This is the turning shell of a motorized conveyor roller, 50 mm outside to match its neighbours, wiped down wet, carrying 350 N anywhere between bearings 365 mm apart; 50,000 are needed a year. Measured from its cable end, plastic plugs 47.7 mm across fill the first and last 18 mm, with flanges at 0 and 355 mm and, behind each flange, a groove 2.5 mm long that deepens to 0.7 mm; they must never work out, and the far plug takes 3.5 Nm through a lug 5.9 mm wide and 4.5 mm long. A standing cartridge 45 mm across lies between 22 and 300 mm, and a rubber ring, 48.8 mm free on a 41 mm core, must grip the bore from 302.5 to 320.5 mm, having entered from the far end.

Wet wiping and worked ends rule out a coating, so I saw the shell from 50 x 1.5 mm tube in stainless 304. Its 47 mm bore leaves 1 mm round the cartridge.

Drawn tube is not round enough for press fits, so both ends are bored to 47.5 mm: 19 mm deep at the cable end, and 54.5 mm at the far end, to go on under the rubber. That squeezes the rubber by 1.3 mm and the plugs by 0.2 mm on diameter. The wall left is 1.25 mm. At mid-span it is still 1.5 mm, and 350 N there puts 12 MPa in it.

Once the plugs are in, the last 2.5 mm of each rim is rolled inwards by 0.7 mm into their grooves, which locks them without screws. A notch 6 mm wide and 7 mm deep takes the lug. Its 2.5 mm corner radii start beyond the lug's 4.5 mm, so the lug bears on straight sides.

The model, in FreeCAD:

```python
"""Tube."""

import FreeCAD as App
import Part
from FreeCAD import Vector

TUBE_D, TUBE_WALL, TUBE_L = 50, 1.5, 355
SEAT_D, PLUG_L, LEAD_L, LEAD_IN = 47.5, 18, 1.5, 0.4  # bored seats, and their lead-in
RIM_L, RIM_IN = 2.5, 0.7  # the tube's rolled rims
NOTCH_W, NOTCH_L, NOTCH_R = 6, 7, 2.5  # a notch in the rim takes the far plug's lug, against its torque
BIG = (15, 32, 9, 20.4)
HOLDER_L = 12
CARRIER_L = 130
STATOR_L = 50
SHIELD_L = 19
REBATE_L = 1.5
RING_L = 29
HUB_L = 24
HUB_RIM = 20
X_HOLDER = 22
X_CARRIER = X_HOLDER + HOLDER_L
X_MOTOR = X_CARRIER + CARRIER_L - REBATE_L
X_STATOR = X_MOTOR + SHIELD_L
X_RING = X_STATOR + STATOR_L + SHIELD_L
X_OUTPUT = X_RING + RING_L
X_HUB = X_OUTPUT + 2 * BIG[2]
SEAT_DEPTHS = (PLUG_L + 1, TUBE_L - (X_HUB + HUB_L - HUB_RIM) + 1)  # the far plug's seat goes on under the rubber ring


def section(*points):
    """Half section of a round piece, from (radius, z) corners."""
    corners = [Vector(radius, 0, z) for radius, z in points]
    return Part.Face(Part.makePolygon(corners + corners[:1]))


def tube_seat(depth, rolled=0):
    """Corners of a bored end of the tube, from its lead-in to the raw bore."""
    seat = SEAT_D / 2
    return [(seat + LEAD_IN - rolled, 0), (seat - rolled * (1 - LEAD_L / RIM_L), LEAD_L), (seat, RIM_L), (seat, depth), (TUBE_D / 2 - TUBE_WALL, depth + 1)]


closed = True

r, rolled = TUBE_D / 2, RIM_IN if closed else 0
cable_end, head_end = [[(r, RIM_L), (r - rolled, 0), *tube_seat(depth, rolled)] for depth in SEAT_DEPTHS]
half = section(*cable_end, *[(radius, TUBE_L - z) for radius, z in reversed(head_end)])
tube = half.revolve(Vector(0, 0, 0), Vector(0, 0, 1), 360)

notch = Part.makeBox(NOTCH_W, TUBE_D, 2 * NOTCH_L, Vector(-NOTCH_W / 2, 0, TUBE_L - NOTCH_L))
notch = notch.makeFillet(NOTCH_R, [e for e in notch.Edges if e.Length > TUBE_D - 0.01])

result = tube.cut(notch)
Part.show(result)
```
